Please design the support for the free end of a ball screw, 30 a year. The screw grows as it warms, so this end must take no thrust from it.

Measure from the screw's axis and from the plate's inner face, which the carriage table strikes. The table spans 21 to 41 above the axis and pushes with up to 3,000 N if the motor stalls. The bearing is 35 outside and 10 wide, and sits 8.5 to 18.5 deep. It needs at least 2 mm of freedom each way. Its inner ring, 22.8 across, is pushed home from outside, and a circlip 24 across its lugs follows.

The bed's top lies 30 below the axis, with M8 slot nuts at x = ±67.5, 12.5 deep. On the inner side comes a bracket with a tenon 69.9 x 39.6 x 3 and four M6 screws on 50 x 22. Its foot has two more M8 screws. The screw's true line is only known at assembly.

Since the screw's line is found at assembly, the plate has no dowels. Its two M8 screws run in 9 mm holes, so it can shift 0.5 mm until the nut has centred it. After that, friction holds it: with the bracket's foot, four screws of 9.4 kN at 0.12 give 4.5 kN, against 3.0 kN from a stalled motor.

The seat is 35 H7 and 18 long for a bearing 10 wide. The outer ring can slide 2.5 mm outward to a 4 mm lip, and 5.5 mm inward to the bracket. A 30 mm opening through the lip passes the circlip and the sleeve that pushes the inner ring.

The body is 180 x 60 x 25, milled from 6061-T6 flat bar in three set-ups and anodised. It rises 30 above the axis, which gives the table 8 mm to strike. The bracket's pocket is 3 deep, with 5 mm relief slots at its corners.

The part in build123d (millimetres):

```python
"""Idle plate. It takes no thrust from the screw and has no dowels: the screw centres it before it is tightened.

The screw's axis is z, and y points up. Depths from the inner face run toward -z.
"""

import math
from build123d import *

EDGE = 0.5  # chamfer on plates and at the mouths of holes
DRILL_POINT = 140
PITCH = {2.5: 0.45, 4: 0.7, 5: 0.8, 6: 1, 8: 1.25}  # ISO 261 coarse threads
CLEARANCE = {5: 5.5, 6: 6.6, 8: 9}  # ISO 273 medium
GRID = 45
BASE_W = 4 * GRID
RAIL_X = 1.5 * GRID
PLATE_H = 60
PLATE_T = 25
SINK_D, PLATE_SINK = 15, 11  # counterbores for M8
OPENING_D, IDLE_LIP = 30, 4
POCKET_W, POCKET_H = 70, 40  # takes the tenon of the bracket, which is called flange here
POCKET_DEPTH = 3
RELIEF_D, RELIEF_OUT = 5, 4  # they clear the pocket's corners
FLANGE_PITCH = (50, 22)
FLANGE_THREAD = 16
FLOATING_D = 35
SIDES = (-1, 1)


def corners(pitch, about=(0, 0)):
    return [(about[0] + i * pitch[0] / 2, about[1] + j * pitch[1] / 2) for i, j in ((-1, -1), (1, -1), (1, 1), (-1, 1))]


FLANGE_HOLES = corners(FLANGE_PITCH)


def turned(*outline):
    """The solid that an outline of (radius, z) sweeps about z."""
    with BuildPart() as body:
        with BuildSketch(Plane.XZ):
            with BuildLine():
                Polyline(*outline, close=True)
            make_face()
        revolve(axis=Axis.Z)
    return body.part


def stepped_hole(*steps, lead_in=EDGE, point=False):
    """A hole down from z = 0 in steps of (diameter, depth), with a chamfered mouth."""
    mouth = steps[0][0] / 2
    outline, top = [(0, 0), (mouth + lead_in, 0)] if lead_in else [(0, 0)], lead_in
    for diameter, depth in steps:
        outline += [(diameter / 2, -top), (diameter / 2, -depth)]
        top = depth
    cone = steps[-1][0] / 2 / math.tan(math.radians(DRILL_POINT / 2)) if point else 0
    return turned(*outline, (0, -top - cone))


def tap_drill(size, depth):
    """Diameter and depth of the core hole under a thread."""
    return round(size - PITCH[size], 1), depth + 3 * PITCH[size]


def tapped_hole(size, depth):
    return stepped_hole((size, depth), tap_drill(size, depth), lead_in=0, point=True)


def plate_outline(width, height):
    with BuildSketch() as outline:
        Rectangle(width, height)
        chamfer(outline.vertices(), EDGE)
    return outline.sketch


def slab(outline, thickness):
    """A plate from z = 0 with all its edges chamfered."""
    with BuildPart() as plate:
        extrude(outline, amount=thickness, dir=(0, 0, 1))
        levels = plate.edges().group_by(Axis.Z)
        chamfer(levels[0] + levels[-1], EDGE)
    return plate.part


def from_above(x, y, z):
    """Place of a hole or screw that enters a piece on the screw's axis from above."""
    return Location((x, y, z), (-90, 0, 0))


def from_behind(x, y, z):
    """Place of a hole or screw that enters along +z."""
    return Location((x, y, z), (180, 0, 0))


def flange_pocket():
    with BuildSketch() as pocket:
        Rectangle(POCKET_W, POCKET_H)
        with GridLocations(0, POCKET_H - RELIEF_D, 1, 2):
            SlotOverall(POCKET_W + 2 * RELIEF_OUT, RELIEF_D)
    return pocket.sketch


def end_plate():
    """The plate without its bearing seat and opening. The inner face lies on z = 0."""
    with BuildPart() as plate:
        add(slab(plate_outline(BASE_W, PLATE_H), -PLATE_T))
        extrude(flange_pocket(), amount=-POCKET_DEPTH, mode=Mode.SUBTRACT)
        with Locations(*[(x, y, -POCKET_DEPTH) for x, y in FLANGE_HOLES]):
            add(tapped_hole(6, FLANGE_THREAD), mode=Mode.SUBTRACT)
        with Locations(*[from_above(side * RAIL_X, PLATE_H / 2, -PLATE_T / 2) for side in SIDES]):
            add(stepped_hole((SINK_D, PLATE_SINK), (CLEARANCE[8], PLATE_H)), mode=Mode.SUBTRACT)
    return plate.part


with BuildPart() as plate:
    add(end_plate())
    with Locations((0, 0, -POCKET_DEPTH)):  # H7 seat in which the 6003 slides
        add(stepped_hole((FLOATING_D, PLATE_T - POCKET_DEPTH - IDLE_LIP)), mode=Mode.SUBTRACT)
    with Locations(from_behind(0, 0, -PLATE_T)):
        add(stepped_hole((OPENING_D, PLATE_T)), mode=Mode.SUBTRACT)

result = plate.part
```
